- Plain bearing for the swivel joints at a rope's end, two to each joint, pressed in from opposite faces.
- Bolt: 7.96 mm stainless steel, fixed in a fork.
- Housing: aluminium, with a 10 mm hole, 12 mm long in one kind of joint and 22 mm in the other.
- Between housing and fork there is 1.15 mm on each side; the aluminium faces must not rub.
- Load in the worst joint, the 12 mm one: 544 N across the bolt, plus 254 N acting 32 mm away, which tips the joint with 8 N m.
- Motion: slow swings of up to 60° each way.
- Rain, dust and no regular greasing.
- 160 a year.

The joint needs a sleeve and a thrust face, so I make both in one flanged bush, turned from phosphor bronze. Bore and seat are cut in one chucking, so that they run true.

The sleeve is 5 mm long, so two fit in the 12 mm hole with 2 mm between them. The flange is 1 mm thick and 15 mm across, and leaves 0.15 mm of play to the fork. If the pair takes the tipping load alone, their centres are 8 mm apart and the harder-pressed one carries about 1,010 + 270 = 1,280 N. On 8 × 6 mm that is 27 MPa, which bronze bears at such slow swings, but only greased: dry, it would wear and could seize on the stainless bolt. Grease packed in at assembly can't be counted on to last, as nothing seals the joint against rain and dust. So the part as drawn misses the need to run without regular greasing. It must become a bush with a bronze back and a PTFE lining on bore and flange, which is sold in these diameters and bears such a pressure dry. Until then the bores, the flanges and the room between the two sleeves must be packed with waterproof grease when the joint is put together, and greased again regularly.

The seat is 10.03 mm for the press fit. I bore to 8.04 mm because pressing in closes the hole by about 0.025 mm; the bolt keeps some 0.05 mm of clearance. The sleeve's end is tapered to start the press, and the rim is chamfered to slip into the fork.

The part in CadQuery (millimetres):

```python
"""Pivot bush."""

import cadquery as cq

LEAD_IN = 0.5
PIVOT_D = 8
BUSH_D = 10
BUSH_L = 5
BUSH_FLANGE = 1
BUSH_RIM = 15


def lathe(outside, inside=None):
    """A body of revolution about Z; both profiles are (diameter, z) with z rising."""
    inside = inside or [(0, outside[0][1]), (0, outside[-1][1])]
    return (
        cq.Workplane("XZ")
        .polyline([(d / 2, z) for d, z in outside + inside[::-1]])
        .close()
        .revolve(360, (0, 0), (0, 1))
    )


def chamfered(d, start, end, by=LEAD_IN):
    """The profile of a shaft with both ends chamfered; a negative size gives a bore."""
    return [(d - 2 * by, start), (d, start + abs(by)), (d, end - abs(by)), (d - 2 * by, end)]


BUSH_BORE = PIVOT_D + 0.04  # pressing in closes it by 0.025
BUSH_PROFILE = ([(BUSH_D - 0.57, -BUSH_L), (BUSH_D + 0.03, 0.5 - BUSH_L), (BUSH_D + 0.03, 0), (BUSH_RIM, 0), (BUSH_RIM, BUSH_FLANGE - LEAD_IN), (BUSH_RIM - 1, BUSH_FLANGE)],  # the rim leads into the fork
                chamfered(BUSH_BORE, -BUSH_L, BUSH_FLANGE, -0.3))

bush = lathe(*BUSH_PROFILE)

result = bush
```
